A vehicle lifts shelves of up to 500 kg on a flat disc, and four of these parts centre the shelf and keep it from sliding. Each stands on the disc over an M8 thread and enters a steel socket, 82 across and 12 deep, in the shelf's underside. The shelf itself rests on pads 4 above the disc. The vehicle may arrive 15 mm off, and then a loaded shelf must slide into place as it is lifted. Afterwards it may shift 5 mm at most, under braking at 1.6 m/s2. There is no lubrication. We need 1,200 a year.

A shallow cone both catches and centres. I turn it from acetal bar, which slides on steel without grease.

The top is 46 across, so an 82 socket still catches it when the shelf is 18 off. From there the flank drops 6.2 over 17, a slope of 20 degrees. A shelf resting on it slides down as long as friction stays under 0.36, and acetal on steel has about 0.2.

The height of 10 puts 6 into the socket and leaves 6 free above. At the shelf's underside the cone is 78.9 across, so the shelf can shift 3.1 in all. To climb the flank, the side force would have to exceed 0.36 of the shelf's weight; braking makes 0.16.

The limit of 5 on shifting sets the straight foot's height of 3.8. A shelf that arrived off to one side stays against that flank, and if the pads don't hold it, braking can push it across to the other. Over a foot of 3 that would be 6.9, which is 1.9 too far.

A countersunk M8 screw keeps the top flat.

The model, in FreeCAD:

```python
"""Locating cone."""

import FreeCAD as App
import Part
from FreeCAD import Vector

CLEAR = {3: 3.4, 4: 4.5, 5: 5.5, 6: 6.6, 8: 9}  # clearance holes
SINK = 2.24  # a countersunk head, in thread diameters
CONE = (80, 46, 10)


def upright(profile):
    """A section (radius, height) ready to revolve about z."""
    points = [Vector(r, 0, z) for r, z in profile]
    return Part.Face(Part.makePolygon(points + points[:1]))


def countersinks(shape, d, points, z):
    head = SINK * d / 2
    for x, y in points:
        shape = shape.cut(Part.makeCylinder(CLEAR[d] / 2, z, Vector(x, y, 0)))
        # 90 degree head: as deep as its radius
        shape = shape.cut(Part.makeCone(0, head, head, Vector(x, y, z - head)))
    return shape


# The straight foot ends 0.2 below the shelf's underside, to keep the play small
CONE_PROFILE = [(0, 0), (CONE[0] / 2, 0), (CONE[0] / 2, 3.8), (CONE[1] / 2, CONE[2]), (0, CONE[2])]

p = upright(CONE_PROFILE).revolve(Vector(0, 0, 0), Vector(0, 0, 1), 360)
p = countersinks(p, 8, [(0, 0)], CONE[2])

result = p
Part.show(result)
```
